Fingers pull a small cross handle with about 14 N to release a drum lock, and its two bare ends need covering so that they neither cut nor slip. The handle is a slotted spring pin, 3 mm nominal but up to 3.5 across where it is free, and 40 long; the round boss it turns over reaches 13 mm from the handle's middle, so only the last 7 mm of each end are free. Nothing may be needed to keep the covers on, in damp air and with frequent wiping. Two go on each unit, 8,000 a year.

A soft cap that grips by its own stretch needs no adhesive, so it is moulded in TPE.

The bore is 2.7 mm, and the pin, up to 3.5 mm across, stretches it by as much as 30%. It is 6 mm deep, which leaves 1 mm between the cap's mouth and the boss when the handle turns. The outside is 6 mm, twice the pin's nominal diameter, to spread the pull over the fingertips. The closed end is 2 mm thick, so the pin's edge does not cut through, and it is rounded with a 2.5 mm radius.

The outside narrows by 0.15 mm a side toward the closed end, as draft. The cap is one round shape with a plain core, and the soft material slips off that core without any slide.

The model, in OpenSCAD:

```openscad
// Handle cap.

$fn = 96;

HANDLE_D = 3;
CAP_D = 6;
CAP_L = 8;
CAP_DEPTH = 6;

bore = HANDLE_D / 2 - 0.15;  // the soft cap is stretched over the handle

taper = 0.15;  // the radius lost over the cap's length
round_r = 2.5;

// The rounding is tangent to the tapered side and to the flat top.
side_angle = atan(taper / CAP_L);
round_z = CAP_L - round_r;
round_x = CAP_D / 2 - taper * round_z / CAP_L - round_r / cos(side_angle);
steps = $fn / 4;

rounding = [
    for (i = [0 : steps])
        let (a = side_angle + (90 - side_angle) * i / steps)
            [round_x + round_r * cos(a), round_z + round_r * sin(a)]
];

rotate_extrude()
    polygon(concat(
        [[bore, 0], [CAP_D / 2, 0]],
        rounding,
        [[0, CAP_L], [0, CAP_DEPTH], [bore, CAP_DEPTH]]
    ));
```
